Design the spindle that joins a rotary stage's platter to its worm wheel and bearings. Heights are from the platter's seat, z 0, on the spindle's axis.

- Platter, above: socket 16 mm, at least 2.5 mm deep; four M5 screws from above on a 36.5 mm circle at 0 degrees, reaching 5.8 mm below the seat.
- Wheel, below: bore 28 mm, z -5 to -12; four M4 threads on a 42 mm circle at 45 degrees. It has clearance under the M5 screws.
- Two 3 mm dowels, 23.5 mm out at ±70 degrees, line up both.
- Bearings: bore 25 mm, z -15.1 to -29.1, closed by an M25 x 1 nut 6 mm thick.
- A fixed ring of 34.5 mm bore surrounds it from z -12.6 to -15.1.

It carries 200 N down and 7.5 N m, or 14 N m in a stall. Indoors, greased; 200 a year.

Platter, wheel and bearings must share one axis, so I make one solid piece in 42CrMo4: turned and threaded from bar, drilled on the mill, then ground on journal, hub and spigot in a single holding. Journal and hub lie below the flange and the spigot above it, so that holding is between centres: each end has a 60 degree centre hole, 2.5 mm in the pilot, 5.3 mm at the mouth and 5.5 mm deep. With plain ends the spindle would have to be gripped a second time for the spigot, and the error of that grip would part the platter's axis from the bearings'.

The flange is 53 mm across and 5 mm thick, which fills the space between platter and wheel and gives the M5 screws a full diameter of thread. The wheel's M4 screws enter from above; their countersinks put the heads 0.1 mm under the platter's seat. Spigot and hub are 0.02 mm under their bores, so they slip in. The dowels are bonded in the flange. If they alone carried a stall, each would see 14 / 0.0235 / 2 = 300 N, or 42 MPa in shear.

The hub ends at z -15.1 as the shoulder for the bearings. The thread has the same 25 mm diameter as the journal and ends in a groove 1 mm below the bearings, so that the nut can close them. Shallow reliefs at the bearing shoulder and under the flange let the grinding wheel run out and the parts seat square.

CAD program (build123d, mm):

```python
"""Spindle. The origin is the middle of the flange's top face. The tail is threaded M25 x 1."""

import math
from build123d import *

CLEAR = {2.5: 2.9, 3: 3.4, 4: 4.5, 5: 5.5}
SUNK_HEAD = {3: (6.72, 2), 4: (8.96, 2.5)}
BREAK = 0.3
SLIP = 0.02  # off the shaft, where a pilot enters its bore
DOWEL_SEAT = 3.02
WHEEL_W = 7
BLOCK = 57.2
WORM_Z = BLOCK / 2
LIP_Z = 7.5
MAIN_ID = 25
MAIN_W = 7
SHIM_T = 0.5
LOWER_Z = LIP_Z + SHIM_T
UPPER_Z = LOWER_Z + MAIN_W
PAIR_TOP = UPPER_Z + MAIN_W
NUT_T = 6
HUB_D, FLANGE_D, FLANGE_T = 28, 53, 5
SEAT_Z = WORM_Z + WHEEL_W / 2 + FLANGE_T
SPIGOT_D, SPIGOT_H = 16, 2
SHOULDER = PAIR_TOP - SEAT_Z
RELIEF_W, THREAD_RELIEF_D, GRIND_RELIEF = 1.5, 23.5, 0.3
JOURNAL_LEAD = (MAIN_ID - THREAD_RELIEF_D) / 2
SPINDLE_END = LOWER_Z - NUT_T - SEAT_Z
THREAD_END = LOWER_Z - SEAT_Z - 1
WHEEL_PCD, WHEEL_SCREW_SUNK = 42, 0.1
PLATTER_PCD = 36.5
PIN_R = 23.5
PIN_ANGLE = 70
CENTRE_D, CENTRE_MOUTH, CENTRE_DEPTH = 2.5, 5.3, 5.5  # for grinding between centres
DOWN = (Align.CENTER, Align.CENTER, Align.MAX)


def polar(radius, angle):
    return radius * math.cos(math.radians(angle)), radius * math.sin(math.radians(angle))


def circle_of(pcd, start=0, count=4):
    return [polar(pcd / 2, start + 360 * k / count) for k in range(count)]


PLATTER_HOLES, WHEEL_HOLES = circle_of(PLATTER_PCD), circle_of(WHEEL_PCD, 45)
PIN_HOLES = [polar(PIN_R, PIN_ANGLE), polar(PIN_R, -PIN_ANGLE)]


def bore(d, depth):
    Cylinder(d / 2, depth, align=DOWN, mode=Mode.SUBTRACT)


def countersink(d):
    Cone(0, d / 2, d / 2, align=DOWN, mode=Mode.SUBTRACT)


def centre_hole():
    """A 60 degree seat, with a pilot that clears the centre's tip."""
    bore(CENTRE_D, CENTRE_DEPTH)
    Cone(0, CENTRE_MOUTH / 2, CENTRE_MOUTH / 2 / math.tan(math.radians(30)), align=DOWN, mode=Mode.SUBTRACT)


def half_section(*points):
    """The (radius, z) outline of a turned piece, to be revolved about Z."""
    with BuildSketch(Plane.XZ) as section:
        Polygon(*points, align=None)
    return section.sketch


journal, hub, flange, spigot = MAIN_ID / 2, (HUB_D - SLIP) / 2, FLANGE_D / 2, (SPIGOT_D - SLIP) / 2
with BuildPart() as p:
    revolve(half_section(
        (0, SPINDLE_END), (THREAD_RELIEF_D / 2, SPINDLE_END), (journal, SPINDLE_END + JOURNAL_LEAD),
        (journal, THREAD_END), (THREAD_RELIEF_D / 2, THREAD_END), (THREAD_RELIEF_D / 2, THREAD_END + RELIEF_W), (journal, THREAD_END + RELIEF_W + JOURNAL_LEAD),
        (journal, SHOULDER - RELIEF_W), (journal - GRIND_RELIEF, SHOULDER - RELIEF_W), (journal - GRIND_RELIEF, SHOULDER),
        (hub - BREAK, SHOULDER), (hub, SHOULDER + BREAK),
        (hub, -FLANGE_T - RELIEF_W), (hub - GRIND_RELIEF, -FLANGE_T - RELIEF_W), (hub - GRIND_RELIEF, -FLANGE_T),
        (flange - BREAK, -FLANGE_T), (flange, BREAK - FLANGE_T), (flange, -BREAK), (flange - BREAK, 0),
        (spigot, 0), (spigot, SPIGOT_H - BREAK), (spigot - BREAK, SPIGOT_H), (0, SPIGOT_H)), Axis.Z)
    with Locations(*PLATTER_HOLES):
        bore(5, FLANGE_T)
    with Locations(*WHEEL_HOLES):
        bore(CLEAR[4], FLANGE_T)
        countersink(SUNK_HEAD[4][0] + 2 * WHEEL_SCREW_SUNK)
    with Locations(*PIN_HOLES):
        bore(DOWEL_SEAT, FLANGE_T)
        countersink(DOWEL_SEAT + 2 * BREAK)
    with Locations(Plane.XY.offset(SPIGOT_H), Plane((0, 0, SPINDLE_END), x_dir=(1, 0, 0), z_dir=(0, 0, -1))):
        centre_hole()

result = p.part
```
